This is the fixed inner piece of a drone's right wing, between body and removable wing. x is outboard from the centre plane, y aft of the nose, z above ground.

It meets the body at x = 100 (leading edge y 280, chord 390, 42 thick) and a 2 mm rib at x = 203 (330, 310, 33). Two carbon sleeves cross it and take the wing's bending: 14 mm at y 492, z 68.5, and 10 mm at y 395, z 72. A servo lead passes from body to wing, and a sensor's lead and an aerial's come in from the body.

On top sit a fin, on 10 mm pegs at (183, 462) and (188, 592); a pitot foot, 12 x 12 with 4 mm cut off its inboard rear corner, at (152, 395), sole at z 84; and a lid, 24 x 86, at (136, 442), underside at z 82. The lid gives access to two 3 mm hoses, where they meet a 20 x 22 x 9 sensor just inboard of it. Below are a 16 mm thumb-screw head at (189, 456) and an aerial stem, 6.5 mm, at (124, 368). The rib carries the wing's lock: a 2 mm flange on the rib, between y 434 and 478 and between z 65.5 and 80.5, and a body up to 20 wide, which reaches into the stub as far as x 183 between z 68.5 and 77.5. The wing's tab, 20 wide and 3 thick, slides in under the body, at z 65.5 to 68.5, as far as x 180, and the thumb screw clamps it there. We need 500 a year, for outdoor use.

With the bending in the sleeves, the stub only has to hold its shape, carry the fin and leave room for leads. Moulded bead foam suits that, and coring keeps it light.

Three ways run right through from body to rib, one ahead of the front sleeve, one between the sleeves and one behind. They widen inward by at least 1° a side for the core, which leaves 3 to 5 mm of foam between each way and the sleeve bores. The bores are 0.3 mm over the tubes, for glue, and are drilled after moulding so that they run true.

The lid's pocket breaks into the middle way, so the hose ends are reached from above. Ledges of about 4 and 5 mm remain at its ends to carry the lid. A slot behind the pitot's foot leads the hoses down. An 18 mm well from below clears the thumb screw's head and opens into the middle way, where the lock stands. Two slits flank the lid.

The model, in FreeCAD:

```python
"""Right stub, drawn on the left and mirrored at the end.

x runs toward the left wing tip here, so the finished stub lies at negative x: outboard is -x. y and z are as in the brief.
"""

import math

import FreeCAD as App
import Part
from FreeCAD import Vector

DRAFT = 2
CORE_DRAFT = 1
EDGE = 3.2  # every trailing edge is thick enough for the beads to fill
GLUE = 0.05  # bond line
CUT_PLAY = 0.3  # across a laser-cut, printed or drilled seat
ROOT_X, JOINT_X, CREASE_X, TIP_X = 100, 205, 410, 975
WING_ROWS = [  # x, leading edge y, chord, leading edge z, incidence, thickness
    (ROOT_X, 280, 390, 72, 0.9, 42),
    (120, 298, 358, 73, 0.7, 37),
    (150, 310, 336, 74, 0.5, 35),
    (JOINT_X, 330, 310, 73, 0.5, 33),
    (300, 364, 284, 65, -0.9, 29),
    (CREASE_X, 403, 262, 57, -2.0, 26),
    (450, 417, 256, 56, -2.3, 25),
    (660, 491, 227, 58, -3.0, 22),
    (870, 565, 197, 62, -3.4, 18),
    (915, 586, 186, 65, -3.4, 16),
    (945, 625, 152, 69, -3.4, 13),
    (965, 684, 96, 72, -3.4, 8),
    (TIP_X, 736, 42, 75, -3.4, 3),
]
STUB_STATIONS = [ROOT_X, 109, 120, 134, 150, 168, 186, JOINT_X]
FOIL_POINTS = 41
CAMBER, REFLEX_FROM = 1.8, 0.75  # of the section
CREASE_W, CREASE_DEEP = 1.2, 0.5
JOINERS = {"main": (492, 68.5, 12, 390), "front": (395, 72, 8, 280)}  # y, z, diameter, x of the socket's end
TUBE_WALL = 1
RIB_T = 2
STUB_END = JOINT_X - RIB_T
TAB_Y = 456
TAB_Z = 65.5
LOCK_X = 189
LOCK_WELL = 18
STUB_CELLS = [  # corners y, z at the wing joint, and the sweep of the front wall
    ([(346, 70), (385, 67), (385, 89), (346, 81)], 18),
    ([(405, 65), (480, 65), (480, 83), (405, 86)], 0),
    ([(504, 64), (565, 67), (565, 74), (504, 81)], 0),
]
STUB_BAY = (136, 442, 24, 86)  # x, y, width, length of the cover
STUB_SLIT_PITCH, STUB_SLIT_W, STUB_SLIT_DEEP = 43, 2, 3  # one on each side of the cover
STUB_SEAM = (183, 377, 38, CREASE_W)  # x, y, width, length of the fine seam ahead of the fin
STUB_COVER_Z = 82
FIN_X = 182
FIN_TOE_IN = 2
FIN_ROWS = [  # y, half width, belly z, widest z, crown z, fullness above and below: a fillet on the stub, then the blade
    (424, 4, 89, 94, 99, 2.5, 2),
    (436, 10, 86, 93, 101, 2.2, 2),
    (480, 16, 80, 89, 103, 2, 2),
    (560, 13, 73, 84, 103, 2.2, 2),
    (640, 12, 65, 80, 105, 2.2, 2),
    (705, 11, 56, 84, 118, 2.2, 1.8),
    (750, 9, 28, 91, 152, 2, 1.9),
    (778, 7, 22, 93, 160, 2.2, 2),
    (818, 2.5, 28, 93, 154, 6, 6),
]
FIN_PEGS, FIN_PEG_D, FIN_PEG_H = (462, 592), 10, 4
PITOT_AT = (-152, 338, 114)
PYLON = 12
PYLON_Y = 395
PYLON_FOOT = 84
HOSE_SLOT = (158, 454, 10, 36)  # x, y, width, length
STEM_D = 6.5
STUB_AERIAL_AT = (-124, 368, 61)


def faired(rows, at):
    """The row at a station, on smooth curves through the given rows that never overshoot them."""
    steps = [b[0] - a[0] for a, b in zip(rows, rows[1:])]
    rates = [[(v - u) / h for u, v in zip(a, b)] for a, b, h in zip(rows, rows[1:], steps)]
    inner = ([2 * p * q / (p + q) if p * q > 0 else 0 for p, q in zip(a, b)] for a, b in zip(rates, rates[1:]))
    slopes = [rates[0], *inner, rates[-1]]
    k = sum(row[0] <= at for row in rows[1:-1])
    h = steps[k]
    t = (at - rows[k][0]) / h
    return [
        (1 - t) ** 2 * ((1 + 2 * t) * a + t * h * p) + t * t * ((3 - 2 * t) * b + (t - 1) * h * q)
        for a, b, p, q in zip(rows[k], rows[k + 1], slopes[k], slopes[k + 1])
    ][1:]


def slope(angle):
    return math.tan(math.radians(angle))


def foil_half(c):
    """Half thickness of a NACA four-digit section of unit thickness, at the share c of its chord."""
    return 5 * (0.2969 * math.sqrt(c) - 0.126 * c - 0.3516 * c**2 + 0.2843 * c**3 - 0.1036 * c**4)


def round_foil(count=FOIL_POINTS):
    """Chord shares and sides from the trailing edge over the top to the nose, and back beneath."""
    turns = [2 * math.pi * (k + 0.5) / count for k in range(count)]
    return [((1 + math.cos(t)) / (1 + math.cos(turns[0])), math.copysign(1, math.pi - t)) for t in turns]


def wing_point(x, c, side):
    """On the upper (1) or lower (-1) surface, or on the chord (0)."""
    lead, chord, height, incidence, thick = faired(WING_ROWS, x)
    z = height - c * chord * slope(incidence)
    if side:
        z += thick * foil_half(c) * (side + CAMBER * math.sqrt(c) * (1 - c) * (REFLEX_FROM - c)) + side * c * EDGE / 2
    return Vector(x, lead + c * chord, z)


def wing_z(x, y, side):
    lead, chord, *_ = faired(WING_ROWS, x)
    return wing_point(x, (y - lead) / chord, side).z


def foil_wire(points):
    """A section with a blunt trailing edge."""
    curve = Part.BSplineCurve()
    curve.interpolate(Points=points, Parameters=[float(k) for k in range(len(points))])
    return Part.Wire([curve.toShape(), Part.makeLine(points[-1], points[0])])


def corners(x, y, width, length):
    return [(x + i * width / 2, y + j * length / 2) for i, j in ((-1, -1), (1, -1), (1, 1), (-1, 1))]


def grown(outline, by):
    """An anticlockwise polygon with each side moved outward."""
    moved = []
    for before, here, after in zip(outline[-1:] + outline, outline, outline[1:] + outline):
        a, b = (Vector(q[1] - p[1], p[0] - q[0], 0).normalize() for p, q in ((before, here), (here, after)))
        corner = Vector(here[0], here[1], 0) + (a + b) * (by / (1 + a.dot(b)))
        moved.append((corner.x, corner.y))
    return moved


def pocket(outline, floor, mouth, draft=DRAFT):
    """A drafted prism: the outline at the height of its floor, wider at its mouth."""
    levels = ((outline, floor), (grown(outline, abs(mouth - floor) * slope(draft)), mouth))
    return Part.makeLoft([Part.makePolygon([Vector(x, y, z) for x, y in ring], True) for ring, z in levels], True, True)


def skin_groove(skin, outline, deep):
    """A groove of even depth in an upper surface."""
    pieces = pocket(outline, 72, 105, CORE_DRAFT).cut(skin.translated(Vector(0, 0, -deep))).Solids
    return max(pieces, key=lambda s: s.CenterOfMass.z)


def wing_loft(stations):
    wires = [foil_wire([wing_point(x, c, side) for c, side in round_foil()]) for x in stations]
    return Part.makeLoft(wires, True, False, False, 8)


def stub_cells(inner=55):
    """Three cable ways that run from inside the pod out through the left stub."""
    cells, run = [], JOINT_X - inner
    for outline, sweep in STUB_CELLS:
        wide = [(y - run * slope(sweep) * (k in (0, 3)), z) for k, (y, z) in enumerate(grown(outline, run * slope(CORE_DRAFT)))]
        rings = [Part.makePolygon([Vector(x, y, z) for y, z in ring], True) for ring, x in ((wide, inner), (outline, JOINT_X))]
        cells.append(Part.makeLoft(rings, True, True))
    return cells


def sleeve_bores():
    return [
        Part.makeCylinder((d + CUT_PLAY) / 2 + TUBE_WALL, JOINT_X + 5, Vector(-5, y, z), Vector(1, 0, 0))
        for y, z, d, _ in JOINERS.values()
    ]


def fin_x(y):
    return FIN_X + (y - FIN_ROWS[0][0]) * slope(FIN_TOE_IN)


def fin_foot(y):
    """Height of the stub under the fin."""
    return wing_z(fin_x(y), min(y, wing_point(fin_x(y), 1, 0).y), 1)


def fin_pegs(play=0):
    r = FIN_PEG_D / 2 + play
    return [Part.makeCone(r - 0.5, r + 0.5, 2 * FIN_PEG_H, Vector(fin_x(y), y, fin_foot(y) - FIN_PEG_H)) for y in FIN_PEGS]


def stub_skin():
    skin, (x, y, _, length) = wing_loft(STUB_STATIONS), STUB_BAY
    slits = [skin_groove(skin, corners(x + s * STUB_SLIT_PITCH / 2, y, STUB_SLIT_W, length), STUB_SLIT_DEEP) for s in (1, -1)]
    seam = skin_groove(skin, corners(*STUB_SEAM), CREASE_DEEP)
    beyond = Part.makeBox(20, 600, 200, Vector(STUB_END, 200, 0))
    return skin.cut(beyond).cut([*slits, seam])


def stub_recesses():
    """What is sunk into the right stub from above, drawn on the left, with the seat of the pitot."""
    return [
        pocket(grown(corners(*STUB_BAY), GLUE), STUB_COVER_Z, 110),
        *fin_pegs(GLUE),
        pocket(grown(corners(-PITOT_AT[0], PYLON_Y, PYLON, PYLON), GLUE), PYLON_FOOT, 110),
        pocket(corners(*HOSE_SLOT), 80, 110),
    ]


def lock_well():
    return Part.makeCone(LOCK_WELL / 2 + 0.5, LOCK_WELL / 2, 14, Vector(LOCK_X, TAB_Y, TAB_Z - 13))


stub = stub_skin().cut([*stub_cells(), *sleeve_bores(), lock_well(), *stub_recesses()])
stub = stub.mirror(Vector(0, 0, 0), Vector(1, 0, 0))
stub = stub.cut(Part.makeCylinder(STEM_D / 2, 20, Vector(*STUB_AERIAL_AT) - Vector(0, 0, 10)))

result = stub
Part.show(result)
```
